The plate carries a servo motor above an electric cylinder and closes the front of the belt drive. Datum: screw axis and the rear cap's face, positive to the rear.

- Rear cap: 45.5 mm square, with a 34.92 mm pilot 11.5 mm long and a 3 mm dowel at 19.5 mm across, 9 mm up. Four M6 x 35 screws on a 32.5 mm square pass plate and 10 mm cap and need 16 mm in the barrel.
- Motor: axis 67.5 mm up, movable 1 mm each way to tension the belt. Face 60 mm square, pilot 50 x 3, four 5.5 mm holes on a 49.5 mm square. Shaft 30 mm long; the pulley's set screws sit at 36 mm.
- Belt housing: joint at 16.75 mm; six M4 screws at ±27 mm across, −16.25, 16.25 and 79.5 mm up; 3 mm dowels at ±27, 0.
- The belt starts at 16.5 mm.
- Belt pull 150 N, motor 1.4 kg. The belt housing can take a hinge at its rear; the cylinder's thrust, at most 2100 N either way, then passes through the plate.
- Room: 75 mm wide. 400 a year.

Belt alignment depends on how parallel the seats of the rear cap and the motor are, so I mill these two front faces, with the step between them, in one set-up, which also drills the hole for the cap's dowel. Outline, both bores and all screw holes are milled before that, from the rear, in 6061 plate.

The plate is 16.75 mm thick behind the cylinder and 9 mm behind the motor, whose face thus lies 7.75 mm further back. Without that step the shaft would end at 30 mm, 6 mm short of the pulley's set screws.

The motor's opening and its four holes are slots, 2 mm longer than wide. Since its screws come from the front and must slide, they take square nuts in pockets 5.5 mm deep, which leave 3.5 mm to clamp on. The M6 heads have their seats 8 mm below the rear face, which keeps them clear of the belt, and a 2 mm recess keeps the belt's edge off the plate.

With a rear hinge, a pull of 2100 N comes in through the four lower M4 screws, 525 N each. That is 60 MPa on their 8.78 mm², and about 10 MPa of shear in the plate's threads, which they enter by 8 mm. Both are low.

CAD program (build123d, mm):

```python
"""Motor plate."""

from build123d import *

AXIS_Z = 27.5
CENTRES = 67.5
BODY = 45.5
BOLT_SQUARE = 32.5  # M6 screws into the barrel
BOLT_HOLE = 6.6
LEAD_IN, EDGE = 0.5, 0.3
DOWEL_D, DOWEL_LEN, DOWEL_SLIP = 3, 10, 3.2
DOWEL_DEPTH, DOWEL_DRILL = DOWEL_LEN / 2 + 1, DOWEL_D - 0.2
CAP_DOWEL = (19.5, 9)  # clocks caps and motor plate to the barrel
PILOT_D = 35
CASE_W, CASE_H, CASE_R, CROWN = 65, 130, 2, 3
PAD_T, PLATE_T = 7.75, 9
PLATE_LEN = PAD_T + PLATE_T
ROOM_W = 45
TENSION = 1  # the motor slides this far each way
BOLT_SEAT_D = 11
BOLT_SUNK = 8
BELT_RECESS, PILOT_RELIEF_D = 2, 39
NUT_POCKET = (8.3, 13, 5.5)
CASE_SCREW_D = 4
CASE_SCREW_X = 27
LOWER_SCREWS = [(sx * CASE_SCREW_X, sy * BOLT_SQUARE / 2) for sy in (-1, 1) for sx in (-1, 1)]
UPPER_SCREWS = [(sx * CASE_SCREW_X, CENTRES + 12) for sx in (-1, 1)]
CASE_PITCH, CASE_THREAD, CASE_DRILLED = 0.7, 10.5, 12.5
CASE_DOWELS = [(sx * CASE_SCREW_X, 0) for sx in (-1, 1)]
MOTOR_SQUARE = 49.5
MOTOR_HOLE = 5.5
MOTOR_PILOT_D = 50
UP = (Align.CENTER, Align.CENTER, Align.MIN)


def square(side, y=0):
    return [(sx * side / 2, y + sy * side / 2) for sx, sy in ((1, 1), (-1, 1), (-1, -1), (1, -1))]


BOLTS = square(BOLT_SQUARE)
MOTOR_BOLTS = square(MOTOR_SQUARE, CENTRES)


def half_section(outside, inside=None):
    """The face to revolve about z between two outlines that run the same way."""
    inside = inside or [(0, outside[0][1]), (0, outside[-1][1])]
    corners = list(dict.fromkeys((d / 2, z) for d, z in outside + inside[::-1]))
    with BuildSketch(Plane.XZ) as section:
        with BuildLine():
            Polyline(corners, close=True)
        make_face()
    return section.sketch


def bore_outline(d, start, end, edge=EDGE):
    return [(d + 2 * edge, start), (d, start + edge), (d, end - edge), (d + 2 * edge, end)]


def circles(places, d, z):
    with BuildSketch(Plane.XY.offset(z)) as sketch:
        with Locations(*places):
            Circle(d / 2)
    return sketch.sketch


def case_outline():
    half, top = CASE_W / 2, CASE_H - AXIS_Z
    with BuildSketch() as sketch:
        with BuildLine():
            Polyline((-half, top - CROWN), (-half, -AXIS_Z), (half, -AXIS_Z), (half, top - CROWN))
            ThreePointArc((half, top - CROWN), (0, top), (-half, top - CROWN))
        make_face()
        fillet(sketch.vertices(), CASE_R)
    return sketch.sketch


def motor_window():
    with BuildSketch() as sketch, Locations((0, CENTRES)):
        SlotCenterToCenter(2 * TENSION, MOTOR_PILOT_D + 0.1, rotation=90)
    return sketch.sketch


def motor_slots():
    with BuildSketch() as sketch, Locations(*MOTOR_BOLTS):
        SlotCenterToCenter(2 * TENSION, MOTOR_HOLE, rotation=90)
    return sketch.sketch


def nut_pockets():
    with BuildSketch(Plane.XY.offset(PLATE_LEN)) as sketch, Locations(*MOTOR_BOLTS):
        RectangleRounded(*NUT_POCKET[:2], 2.2)
    return sketch.sketch


def belt_room(z=0):
    with BuildSketch(Plane.XY.offset(z)) as sketch, Locations((0, (CENTRES + TENSION) / 2)):
        SlotCenterToCenter(CENTRES + TENSION, ROOM_W, rotation=90)
    return sketch.sketch


with BuildPart() as plate:
    extrude(case_outline(), PLATE_LEN)
    with Locations((0, BODY / 2 + CASE_H / 2)):
        Box(2 * CASE_W, CASE_H, PAD_T, align=UP, mode=Mode.SUBTRACT)
    chamfer(plate.edges().group_by(Axis.Z)[0] + plate.edges().group_by(Axis.Z)[-1], EDGE)
    extrude(belt_room(PLATE_LEN), -BELT_RECESS, mode=Mode.SUBTRACT)
    extrude(circles([(0, 0)], PILOT_RELIEF_D, PLATE_LEN), -BOLT_SUNK, mode=Mode.SUBTRACT)
    revolve(half_section([*bore_outline(PILOT_D, 0, 0, LEAD_IN)[:2], (PILOT_D, PLATE_LEN)]), Axis.Z, mode=Mode.SUBTRACT)
    with Locations(*[(x, y, PLATE_LEN) for x, y in BOLTS]):
        CounterBoreHole(BOLT_HOLE / 2, BOLT_SEAT_D / 2, BOLT_SUNK)
    extrude(motor_window(), PLATE_LEN, mode=Mode.SUBTRACT)
    chamfer(plate.edges(Select.LAST).group_by(Axis.Z)[0], LEAD_IN)
    extrude(motor_slots(), PLATE_LEN, mode=Mode.SUBTRACT)
    extrude(nut_pockets(), -NUT_POCKET[2], mode=Mode.SUBTRACT)
    extrude(circles(LOWER_SCREWS + UPPER_SCREWS, CASE_SCREW_D, PLATE_LEN), -CASE_THREAD, mode=Mode.SUBTRACT)
    extrude(circles(LOWER_SCREWS, CASE_SCREW_D - CASE_PITCH, PLATE_LEN), -CASE_DRILLED, mode=Mode.SUBTRACT)
    extrude(circles(CASE_DOWELS, DOWEL_D, PLATE_LEN), -DOWEL_LEN / 2, mode=Mode.SUBTRACT)
    extrude(circles(CASE_DOWELS, DOWEL_DRILL, PLATE_LEN), -DOWEL_DEPTH, mode=Mode.SUBTRACT)
    extrude(circles([CAP_DOWEL], DOWEL_SLIP, 0), DOWEL_DEPTH, mode=Mode.SUBTRACT)

result = plate.part
```
